- Landing leg of a 70 kg crop drone; it carries the body above a skid.
- Datum: the point where the leg's axis meets the skid's axis. Distances run up the leg, which leans inward by 12°.
- Foot fitting: leaves room for the leg from 15 mm up; M4 cross bolt at 42 mm, in the plane of the lean.
- A cross brace to the opposite leg is clamped on at 203 mm, with an M4 bolt running fore and aft.
- Body socket: grips from 546 mm and ends at 603 mm; M4 bolt at 567 mm, fore and aft.
- Hard landing: 1,250 N straight up at the datum. The opposite leg is equally stiff and unloaded then, and helps through the brace.
- Leads are tied along it. Wet grass, mud, fertiliser.
- 8,000 a year.

Because of the lean, 1,250 x sin 12° = 260 N acts across the leg: 260 N x 546 mm = 142 N m at the socket's mouth. Both legs bend alike at the brace, so it takes 260 x (3 x 546 - 343) / (4 x 343) = 245 N and leaves 142 - 245 x 0.343 = 58 N m.

A 25 x 1.5 mm tube has a section modulus of 614 mm³, so it sees 94 MPa in bending and 11 MPa in compression. The opposite leg gets 245 x 0.343 = 84 N m through the brace, which makes 137 MPa. 6061-T6 yields at about 240. Without the brace the sum would be 242 MPa, so the brace must hold.

It is plain tube, sawn to 588 mm, drilled and anodised against fertiliser. The 4.2 mm holes at brace and socket run fore and aft, where bending across the aircraft leaves the wall almost unstressed. The foot's hole lies in the plane of bending, but only 42 mm from the load. Sideways drag on rough ground isn't in this sum and needs a drop test.

CAD program (FreeCAD, mm):

```python
"""Leg."""

import math
import FreeCAD as App
import Part
from FreeCAD import Vector

SIDES = (1, -1)
RIGHT, FORE = Vector(1, 0, 0), Vector(0, 1, 0)
BELLY = 624
SKID_Z = 25
SPLAY = 12
BRACE_Z = 224
LEG_D = 25
GEAR_WALL = 1.5
LEG_RUN = (BELLY - SKID_Z) / math.cos(math.radians(SPLAY))
BRACE_RUN = (BRACE_Z - SKID_Z) / math.cos(math.radians(SPLAY))
LEG_FROM = 15
LEG_LENGTH = 588
HIP_BOLT = 45
FOOT_BOLT = 42


def drilled_tube(d, wall, z0, z1, holes=()):
    """Holes are (height, side on which they open, diameter), each through one wall."""
    base = Vector(0, 0, z0)
    tube = Part.makeCylinder(d / 2, z1 - z0, base).cut(Part.makeCylinder(d / 2 - wall, z1 - z0, base))
    for z, side, hole_d in holes:
        tube = tube.cut(Part.makeCylinder(hole_d / 2, d, Vector(0, 0, z), side))
    return tube


def both_walls(d, *holes):
    return [(z, way * s, d) for z, way in holes for s in SIDES]


LEG = (LEG_D, GEAR_WALL, LEG_FROM, LEG_FROM + LEG_LENGTH, both_walls(4.2, (FOOT_BOLT, RIGHT), (BRACE_RUN, FORE), (LEG_RUN - HIP_BOLT, FORE)))

result = drilled_tube(*LEG)
Part.show(result)
```
